This part continues the earthed skin of a 15 kV elbow down to the cable's own screen. Measure x along the cable axis from the bushing's axis.

- The elbow's conductive rubber skin ends at x = 93. It is 47 mm across outside and 40.6 mm inside, and the outside is clear back to x = 73.
- A live screen, 24 mm across, ends at x = 88. Insulation is injected later between it and your part. Allow at least 7.5 mm of it, and 55 mm along the cable before earthed rubber touches the cable.
- A 14.5 mm lug passes through first, then cable, 16.1 to 23 mm over its insulation, which must be gripped.
- A 14 AWG drain wire is tied on here.
- Two elastic marking bands, 3.2 mm wide, 1.5 mm thick and 52 mm in bore, need seats.

Expect flooding and −40 to +65 °C. We need 100,000 a year.

Earthing, gripping and stretching over 23 mm insulation all point to conductive EPDM, moulded by injection.

The inside starts 40.6 mm wide and tapers to a 15 mm bore at x = 146. That leaves 58 mm along the cable from the live screen. Two cores meet at this point, and the wide one leaves through the open collar.

The 15 mm bore clears the lug and is 1.1 mm smaller than the thinnest insulation. On the thickest it stretches by 53%, and by about 67% on the screen around it, which is some 1 mm thick and so 25 mm across. The mouth flares to 23 mm to start the bared insulation, which enters first.

The collar's bore is 45.8 mm. It is stretched over the last 10 mm of the 47 mm skin and bonded, which seals the lap and carries the earth across. Its two grooves are 53.2 mm across at the floor, so the 52 mm bands stay tight.

Two tabs, 6 mm thick and on opposite sides, have 4.5 mm holes for the drain wire.

The part in CadQuery (millimetres):

```python
"""Cable entrance. The earthed skin's taper. Its collar is stretched over the shield and bonded, and carries the earth from the tabs to it."""

import cadquery as cq

WALL = 3.2  # of the conductive skin, which is moulded in two so that its cores can be drawn
ARM_R = 23.5
ARM_X = 93  # the shield ends under the collar
COLLAR_X, COLLAR_END_X, COLLAR_R = 83, 100, 27.5
BAND_W, BAND_T, BAND_PITCH, BAND_PLAY = 3.2, 1.5, 7, 0.2
TAPER_X, TAPER_R = 104.5, 19
NECK_X, NECK_R = 152, 11.2
FLARE_X, FLARE_R, END_X, BEAD_W, BEAD_R = 176, 13.2, 190, 3, 14.5
TAB_X, TAB_Y, TAB_R, TAB_T, TAB_HOLE, TAB_ROOT_X, TAB_ROOT_W = 117.5, 23.5, 6, 6, 4.5, 114, 20
TAB_BLEND = 1
CABLE_R, LEAD_IN_R = 7.5, 11.5  # clears the lug, and stretches over cable insulation of 16.1 to 23
SCREEN_X = 146  # from here on the earthed skin grips the cable
GRIP = 0.6  # collar and bands press on their seats by this much a side
BAND_XS = [(COLLAR_X + COLLAR_END_X + side * BAND_PITCH) / 2 for side in (-1, 1)]
LAP_R = ARM_R - GRIP
X_AXIS = (0, 0, 0), (1, 0, 0)


def outline(*corners):
    """A sketch in XY through corners (x, y) or (x, y, fillet radius)."""
    points = [c[:2] for c in corners]
    sketch = cq.Sketch().polygon(points + points[:1])
    for x, y, radius in (c for c in corners if len(c) == 3):
        sketch = sketch.vertices(cq.selectors.NearestToPointSelector((x, y, 0))).fillet(radius).reset()
    return sketch


def slab(sketch, thickness, radius=1.2):
    """A plate about the XY plane, with rounded edges."""
    return (
        cq.Workplane("XY", origin=(0, 0, -thickness / 2))
        .placeSketch(sketch)
        .extrude(thickness)
        .faces("|Z")
        .edges()
        .fillet(radius)
    )


def stress_cone():
    """The insulation inside the cable entrance, which leads the earthed skin down to the cable's screen."""
    profile = outline((ARM_X, 0), (ARM_X, ARM_R - WALL), (COLLAR_END_X - 2, ARM_R - WALL, 4),
                      (TAPER_X - 1, TAPER_R - WALL, 6), (SCREEN_X - 3, CABLE_R + 1.8, 4),
                      (SCREEN_X, CABLE_R), (SCREEN_X, 0))
    return cq.Workplane("XY").placeSketch(profile).revolve(360, *X_AXIS)


skin = outline((COLLAR_X, LAP_R, 1), (COLLAR_X, COLLAR_R, 1.5), (COLLAR_END_X, COLLAR_R, 2),
               (COLLAR_END_X, ARM_R + 0.5), (TAPER_X, TAPER_R), (NECK_X, NECK_R), (FLARE_X, NECK_R),
               (END_X - BEAD_W, FLARE_R), (END_X - BEAD_W, BEAD_R, 1.2), (END_X, BEAD_R, 1.4),
               (END_X, LEAD_IN_R, 1), (FLARE_X, CABLE_R, 20), (ARM_X, CABLE_R), (ARM_X, LAP_R))
entrance = cq.Workplane("XY").placeSketch(skin).revolve(360, *X_AXIS)

# Earth tabs for a 14 AWG drain wire
root_x0, root_x1 = TAB_ROOT_X - TAB_ROOT_W / 2, TAB_ROOT_X + TAB_ROOT_W / 2
root_y0, root_y1 = NECK_R - WALL / 2, NECK_R + WALL / 2
tab = slab(
    cq.Sketch()
    .arc((TAB_X, TAB_Y), TAB_R, 0, 360)
    .segment((root_x0, root_y0), (root_x1, root_y0))
    .segment((root_x0, root_y1), (root_x1, root_y1))
    .hull(),
    TAB_T,
)
entrance = entrance.union(tab).union(tab.rotate(*X_AXIS, 180))
# Blend where the tabs meet the taper
entrance = entrance.edges(
    cq.selectors.BoxSelector(
        (TAPER_X + 1, -TAPER_R - 1, -TAB_T), (root_x1 + 1, TAPER_R + 1, TAB_T), boundingbox=True
    )
).fillet(TAB_BLEND)
holes = (
    cq.Workplane("XY", origin=(0, 0, -TAB_T))
    .pushPoints([(TAB_X, TAB_Y), (TAB_X, -TAB_Y)])
    .circle(TAB_HOLE / 2)
    .extrude(2 * TAB_T)
)
entrance = entrance.cut(holes).cut(stress_cone())

# Seats of the two bands
seats = (
    cq.Workplane("XY")
    .pushPoints([(x, COLLAR_R) for x in BAND_XS])
    .rect(BAND_W + 2 * BAND_PLAY, 2 * (BAND_T - GRIP))
    .revolve(360, *X_AXIS)
)
result = entrance.cut(seats)
```
